- One of two parallel blades that together bridge the two fixed tongues of a switch pole. Each carries half of 250 A, and half of 8 kA for 1 s.
- Datum: the pivot axis, midway between the tongues.
- Tongues: 5 mm thick, their near edges 24 mm from the axis on opposite sides. The blades grip them from both faces, with 24 N at each end of a blade.
- Rotor: a Ø4 pin through the blades, and a window 13.1 mm wide and 13.3 mm high that holds both blades with the tongue's thickness between them.
- Motion: a snap swing of 44°, stopped by rubber cords that meet the long edges 15 mm from the axis.
- Arc plates: they begin 31 mm from the axis in the tips' path.
- Life 3,000 transfers; 9,600 pieces a year.

The blade is a flat strip of ETP copper, 60 x 13 x 4 mm, blanked and silvered. Without silver the contact faces would oxidise and run hot. Having no handed features, it fits on either side of the tongue.

The weakest section is at the pivot hole: (13 − 4.2) x 4 = 35 mm², so 125 A gives 3.6 A/mm². In the 8 kA second that section warms by about 80 K, which copper stands. Contact pressure bends it there with 24 N x 27 mm / 23.5 mm³ = 28 MPa, which is low for copper.

At 60 mm long, each end covers about 6 mm of its tongue and passes the arc plates with 1 mm to spare. The ends are arcs about the pivot, so that gap stays the same across the tip. The hole is 0.2 mm larger than the pin, which lets the blade tilt until it lies flat on both tongues.

The model, in OpenSCAD:

```openscad
// Contact blade.

$fn = 96;

BLADE_L = 60;
BLADE_W = 13;
BLADE_T = 4;
BLADE_PIN = [4, 24];
BLADE_HOLE = BLADE_PIN[0] + 0.2;

eps = 0.01;

module flatted_circle(diameter, flats) {
    intersection() {
        circle(d = diameter, $fn = 192);
        square([flats, 2 * diameter], center = true);
    }
}

difference() {
    linear_extrude(BLADE_T)
        offset(r = 2) offset(delta = -2)
            flatted_circle(BLADE_L, BLADE_W);
    translate([0, 0, -eps])
        cylinder(d = BLADE_HOLE, h = BLADE_T + 2 * eps);
}
```
